A small geared motor turns a paddle that sweeps cases out of a holder. It needs a mount on the machine's rear plate, which also carries the paddle's home switch. Datum: the motor's shaft axis and its seat; z up along the shaft, y to the rear.

- Motor, above the seat: 9 mm boss, ears for M3 screws at x = ±17.5, y = 8.
- Rear plate: acrylic, inner face at y = 14.5, ending just below the seat. M3 holes at (x, z) = (-21, -8), (24.3, -6.7) and (33.7, -8.7).
- Paddle: its hub begins 2.2 mm below the seat. Its blade, outside a radius of 15 mm, is parked along +x with its rear face at y = 0 and sweeps 150 degrees through the front.
- Switch plate: bears upwards at z = 23.5, with one M3 screw at x = -28, y = 7.
- Torque: 60 N mm peak.
- 800 a year.

Everything hangs on one folded sheet of 1.5 mm aluminium 5052-H32. At that thickness it clears the paddle's hub by 0.7 mm.

Two tabs turn down behind the shaft and lie against the plate. They hold three screws, spread over 55 mm, so 60 N mm loads them with little more than 1 N and the acrylic is hardly stressed. Between the tabs the sheet stays flat under the motor, with a 9.4 mm hole for the boss.

The blade's path shapes the front edge. It reaches only 8 mm forward of the shaft, and its corners stay within about 13 mm of the axis. To the right it steps back to y = 2, which leaves 2 mm to the parked blade.

At the left, behind the end of the sweep, a 12 mm wide post rises and folds over at the top. The switch plate is screwed to the underside of that lip.

CAD program (CadQuery, mm):

```python
"""Ejector bracket."""

import cadquery as cq

SHEET = 1.5
GAP = 67  # between the side plates
INNER = GAP / 2
M3_CLEAR = 3.4
M3_LOOSE = 3.6
CAN_OFFSET = 8
EAR_PITCH = 35
CAN_HOLE = 9.4
EJECT_AT = (7.8, 19, 70.5)
EJECT_HOLES = [(-21, -8), (24.3, -6.7), (33.7, -8.7)]  # (x, z)
BRACKET_TABS, BRACKET_TAB_L = [(-29, -13), (13, 39.5)], 11
BRACKET_POST_X, BRACKET_POST_Y, BRACKET_POST_TOP, BRACKET_SCREW_AT = -33.5, (1, 13), 25, (-28, 7)
BRACKET_FRONT = [(-13, -1, 2), (-6, -8, 3), (6, -8, 3), (13, -1, 1), (13, 2, 1), (39.5, 2, 2)]
SWITCH_Z = BRACKET_POST_TOP - SHEET
EARS = [(side * EAR_PITCH / 2, CAN_OFFSET) for side in (-1, 1)]


def drill(plane, points, diameter, depth=SHEET):
    """Holes from the plane along its z."""
    return plane.pushPoints(points).circle(diameter / 2).extrude(depth)


def make_ejector_bracket():
    """Two tabs hang on the rear plate; the post carries the switch plate."""
    back, (front, rear) = INNER - EJECT_AT[1] - 2 * SHEET, BRACKET_POST_Y
    left, post_h, lip = BRACKET_POST_X, BRACKET_POST_TOP - 3 * SHEET, BRACKET_SCREW_AT[0] + 5 - BRACKET_POST_X
    relief = BRACKET_TABS[0][0] - SHEET
    bend = 2 * SHEET  # outer radius, the inner one is SHEET

    corners = [(left, front), *[(x, y) for x, y, _ in BRACKET_FRONT]]
    corners += [(BRACKET_TABS[1][1], back), (relief, back), (relief, rear), (left, rear)]
    part = cq.Workplane("XY", origin=(0, 0, -SHEET)).polyline(corners).close().extrude(SHEET)
    for x, y, radius in BRACKET_FRONT:
        part = part.edges(cq.selectors.NearestToPointSelector((x, y, -SHEET / 2))).fillet(radius)

    for start, end in BRACKET_TABS:
        tab = (
            cq.Workplane("YZ", origin=(start, 0, 0))
            .moveTo(back - SHEET, 0)
            .hLine(SHEET)
            .tangentArcPoint((bend, -bend))
            .vLine(-BRACKET_TAB_L)
            .hLine(-SHEET)
            .vLine(BRACKET_TAB_L)
            .tangentArcPoint((-SHEET, SHEET))
            .hLine(-SHEET)
            .close()
            .extrude(end - start)
            .edges("|Y and <Z")
            .fillet(3)
        )
        part = part.union(tab)

    post = (
        cq.Workplane("XZ", origin=(0, rear, 0))
        .moveTo(relief, -SHEET)
        .hLineTo(left)
        .tangentArcPoint((-bend, bend))
        .vLine(post_h)
        .tangentArcPoint((bend, bend))
        .hLine(lip)
        .vLine(-SHEET)
        .hLine(-lip)
        .tangentArcPoint((-SHEET, -SHEET))
        .vLine(-post_h)
        .tangentArcPoint((SHEET, -SHEET))
        .hLineTo(relief)
        .close()
        .extrude(rear - front)
        .edges("|Z and >X")
        .fillet(3)
    )
    part = part.union(post)

    base = cq.Workplane("XY", origin=(0, 0, -SHEET))
    return (
        part.cut(drill(base, [(0, 0)], CAN_HOLE))
        .cut(drill(base, EARS, M3_CLEAR))
        .cut(drill(cq.Workplane("XY", origin=(0, 0, SWITCH_Z)), [BRACKET_SCREW_AT], M3_CLEAR))
        .cut(drill(cq.Workplane("XZ", origin=(0, back + 2 * SHEET, 0)), EJECT_HOLES, M3_LOOSE))
    )


result = make_ejector_bracket()
```
